The lower cover of each of a robot's three lobes is an open tub, welded from thin aluminium sheet. It needs something inside, near its upper edge, that holds its shape during welding and carries it afterwards. Datum: the robot's axis; x runs along the lobe, y across.

- Inner faces of the tub: an end wall at x 528; hollow sides of radius 842, centred at x 564, y ±977; slot walls parallel to lines at ±60° through the axis, 39 mm from them; a round inner wall of radius 147.
- The tub hangs on three posts with M5 threads, at (315, -149), (315, 149) and (160, 0). The studs for them must stand on this part.
- A motor drive passes down through the region x < 265, y < -25.
- In that region the slot wall is notched from its upper edge for the robot arm's hub: 86 mm wide and 105 deep, with 52 of wall left below.
- The tub weighs about 2 kg and gets knocked by 150 N.
- 300 a year.

A flat frame that follows the tub's walls does both jobs: the sheets are pushed against its edge and welded there, so the frame is the jig.

It is laser cut from 3 mm 5052-H32, which welds to the tub's sheet. The outline stays 0.13 mm inside the walls, so the tub goes over it without force. The corners between slot walls and hollow sides are rounded to 5 mm outside and 10 inside.

The band is 34 mm wide. That takes in all three posts and leaves the middle of the tub open for motor and cables. Where the drive comes through, the frame is simply left open, so it is a C and not a ring. The slot wall is notched there, so the tub closes the C only lower down, through the 52 mm of wall under the notch and the floor.

Three 5 mm holes take press-in M5 studs, which are set before welding, while the frame is still a flat plate that fits under a press.

The part in FreeCAD (millimetres):

```python
"""Tub rim."""

import math
import FreeCAD as App
import Part
from FreeCAD import Vector

LOBE_TURN = 60  # from the lobe's middle line to the slot on either side
SHEET = 2
WELD_GAP = 0.13
WAIST_R = 288  # from the centre to the hollow of each side
SIDE_R = 840
SLOT = 74
WELL_R = 145
NOSE_X = 530
RIM_T = 3
RIM_W = 34
RIM_GAP = (265, -25)  # the rim is open behind this corner, where the drive passes
COVER_POSTS = ((315, -149), (315, 149), (160, 0))


def circle_points(diameter, count, start=0.0):
    """The places of a bolt circle."""
    turns = [math.radians(start + 360 * k / count) for k in range(count)]
    return [(diameter / 2 * math.cos(t), diameter / 2 * math.sin(t)) for t in turns]


SIDE_CENTRE = circle_points(2 * (WAIST_R + SIDE_R), 1, LOBE_TURN)[0]


def lobe(inset, corner):
    """A lobe as thick as the rim, between two slots and two hollow sides, drawn in by inset."""
    apex = (SLOT / 2 + inset) / math.sin(math.radians(LOBE_TURN))
    wide = circle_points(2 * NOSE_X, 1, LOBE_TURN)[0]
    nose = NOSE_X - inset
    points = [
        Vector(apex, 0, 0),
        Vector(apex + wide[0], -wide[1], 0),
        Vector(nose, -wide[1], 0),
        Vector(nose, wide[1], 0),
        Vector(apex + wide[0], wide[1], 0),
    ]
    body = Part.Face(Part.makePolygon(points + points[:1])).extrude(Vector(0, 0, RIM_T))
    for y in (SIDE_CENTRE[1], -SIDE_CENTRE[1]):
        body = body.cut(Part.makeCylinder(SIDE_R + inset, RIM_T, Vector(SIDE_CENTRE[0], y, 0)))
    upright = [e for e in body.Edges if e.BoundBox.ZLength > RIM_T / 2]
    across = sorted(upright, key=lambda e: e.CenterOfMass.y)
    body = body.makeFillet(corner, [across[0], across[-1]])
    return body.cut(Part.makeCylinder(WELL_R + inset, RIM_T))


edge = SHEET + WELD_GAP
outer = lobe(edge, corner=5)
inner = lobe(edge + RIM_W, corner=10)
rim = outer.cut(inner)
rim = rim.cut(Part.makeBox(WAIST_R, WAIST_R, RIM_T, Vector(RIM_GAP[0] - WAIST_R, RIM_GAP[1] - WAIST_R, 0)))
for x, y in COVER_POSTS:
    rim = rim.cut(Part.makeCylinder(5 / 2, RIM_T, Vector(x, y, 0)))  # for the press-in studs

result = rim.removeSplitter()
Part.show(result)
```
